- Carries the motor of a small robot gripper below the gripper's palm.
- Datum: centre of the roll hub's front face; X forward, Z up.
- Hub: a 7.95 mm spigot 1.5 mm high, and two M3 bolts at z = ±10. The same bolts clamp the palm's angles on the front.
- Motor: output axis vertical at x = 26.3, y = -6.6. Its lugs rest at z = -28, and the 29 x 13.5 mm case hangs below, from y = -14.1 to 14.9. M2 lug screws at y = -17.1 and 17.9; a lead leaves at the first.
- The motor must shift 0.6 mm each way before it is screwed down, to set a gear mesh.
- Load: 38 N sideways from the gear, near z = -4.5, and the motor's torque of 0.24 N m.
- A 31 mm clutch turns from z = -17 upward.
- Stay ahead of the hub's face.
- Number needed: 2,000 a year.

A hub face and a motor shelf at right angles call for one bend. I cut the blank from 2.5 mm 5052-H32, bend it with an inner radius of 2.5 mm, and anodise it.

The back is 31 mm wide with a round top. An 8 mm hole sits on the hub's spigot and centres the bracket, so the bolts only clamp.

The shelf widens to 43 mm where the lug screws sit, which leaves 2 mm beyond their holes. The motor's window has 0.6 mm of play all round and the screw holes are 3 mm, so the motor can be moved until the gears mesh well.

An 18 mm opening runs through the bend and leaves a leg of 6.5 mm on each side. These are the weak place. The gear's 38 N at 26 mm and the motor's 0.24 N m put about 51 N on each leg, and over 14 mm of height that bends it with 710 / 6.8 mm³ = 104 MPa. The sheet yields near 195.

CAD program (CadQuery, mm):

```python
"""Claw bracket."""

from math import cos, radians, sin
import cadquery as cq

CLEAR = {2: 2.4, 2.5: 2.9, 3: 3.4}  # clearance holes, ISO 273 medium
CLAW_PLATE = 2.5
NOTCH_W = 4.5
SMALL_L = 29
SMALL_W = 13.5
SMALL_NOSE = 7.5
SMALL_LUG_PITCH = 35
SMALL_MID = SMALL_L / 2 - SMALL_NOSE
SMALL_HOLES = [(SMALL_MID + i * SMALL_LUG_PITCH / 2, 0) for i in (-1, 1)]
SMALL_NOTCH_L = 1.8
HUB_BOLT_R = 10
HUB_PILOT_D = 8
CLAW_BRACKET_W, SHELF_Z, CLAW_BEND_R = 31, -28, CLAW_PLATE
SHELF = [(7, CLAW_BRACKET_W / 2), (22, 21.5), (33, 21.5), (37, 12)]
MESH_PLAY, MESH_HOLE_D = 0.6, 3  # the gripper servo shifts on its shelf, so that a ring gauge can centre the pinion in the palm's window
CLAW_WINDOW_W, CLAW_WINDOW_TOP, CLAW_WINDOW_END = 18, -16.5, 16
MODULE = 1.25
CRANK_TEETH = 20
PINION_TEETH = 10
PINION_SHIFT = 0.3
CRANK_X, CRANK_Y = 44.5, MODULE * CRANK_TEETH / 2
PINION_BEARING = 162  # from the drive crank's pivot
PINION_DISTANCE = MODULE * ((CRANK_TEETH + PINION_TEETH) / 2 + PINION_SHIFT)
PINION_X = CRANK_X + PINION_DISTANCE * cos(radians(PINION_BEARING))
PINION_Y = -CRANK_Y + PINION_DISTANCE * sin(radians(PINION_BEARING))


def both_sides(half):
    """An outline that is symmetric about X, from its half at +Y."""
    return [(x, -y) for x, y in half] + half[::-1]


def small_window(play, hole_d, t):
    """Passes a small servo's case, with a notch for its lead; the lug hole at that end opens into the notch."""
    case = (
        cq.Workplane("XY")
        .center(SMALL_MID, 0)
        .rect(SMALL_L + 2 * play, SMALL_W + 2 * play)
        .extrude(t)
        .edges("|Z")
        .fillet(0.5)
    )
    notch = (
        cq.Workplane("XY")
        .center(-SMALL_NOSE, 0)
        .rect(2 * SMALL_NOTCH_L, NOTCH_W)
        .extrude(t)
        .edges("|Z")
        .fillet(0.3)
    )
    slot = (
        cq.Workplane("XY")
        .center(-SMALL_NOSE, 0)
        .slot2D(2 * (-SMALL_NOSE - SMALL_HOLES[0][0]) + hole_d, hole_d)
        .extrude(t)
    )
    return case.union(notch).union(slot)


def bent_sheet(corner, tall, long, t, r, width):
    """An L of sheet: its outer corner, the far ends of its legs along Z and X, its thickness, inner radius and width."""
    x, z = corner
    return (
        cq.Workplane("XZ")
        .polyline([(x, z), (long, z), (long, z + t), (x + t, z + t), (x + t, tall), (x, tall)])
        .close()
        .extrude(width / 2, both=True)
        .edges(cq.selectors.NearestToPointSelector((x + t, 0, z + t)))
        .fillet(r)
        .edges(cq.selectors.NearestToPointSelector((x, 0, z)))
        .fillet(r + t)
    )


def claw_upright(foot, depth):
    """The claw bracket's back, down to the height foot: across the claw, and up."""
    half = CLAW_BRACKET_W / 2
    window = (
        cq.Workplane("YZ")
        .center(0, CLAW_WINDOW_TOP + foot / 2)
        .rect(CLAW_WINDOW_W, -foot)
        .extrude(depth)
        .edges("|X")
        .fillet(CLAW_WINDOW_W / 2 - 0.5)
    )
    return (
        cq.Workplane("YZ")
        .moveTo(-half, foot)
        .lineTo(-half, 0)
        .threePointArc((0, half), (half, 0))
        .lineTo(half, foot)
        .close()
        .pushPoints([(0, 0)])
        .circle(HUB_PILOT_D / 2)
        .pushPoints([(0, HUB_BOLT_R), (0, -HUB_BOLT_R)])
        .circle(CLEAR[3] / 2)
        .extrude(depth)
        .cut(window)
    )


def claw_shelf(start, t):
    """The shelf that carries the gripper servo, from the length start."""
    window = (
        cq.Workplane("XY")
        .rect(2 * CLAW_WINDOW_END, CLAW_WINDOW_W)
        .extrude(t)
        .edges("|Z")
        .fillet(CLAW_WINDOW_W / 2 - 0.5)
    )
    lug_hole = cq.Workplane("XY").pushPoints([SMALL_HOLES[1]]).circle(MESH_HOLE_D / 2).extrude(t)
    servo = (
        small_window(MESH_PLAY, MESH_HOLE_D, t)
        .union(lug_hole)
        .rotate((0, 0, 0), (0, 0, 1), 90)
        .translate((PINION_X, PINION_Y, 0))
    )
    return (
        cq.Workplane("XY")
        .polyline(both_sides([(start, CLAW_BRACKET_W / 2)] + SHELF))
        .close()
        .extrude(t)
        .edges("|Z")
        .filter(lambda e: e.Center().x > SHELF[0][0] + 1)
        .fillet(3)
        .cut(window)
        .cut(servo)
    )


bend, foot = CLAW_PLATE + CLAW_BEND_R, SHELF_Z - CLAW_PLATE
result = (
    bent_sheet((0, foot), CLAW_BRACKET_W, bend + 1, CLAW_PLATE, CLAW_BEND_R, CLAW_BRACKET_W)
    .intersect(claw_upright(foot, bend))
    .union(claw_shelf(bend, CLAW_PLATE).translate((0, 0, foot)))
)
```
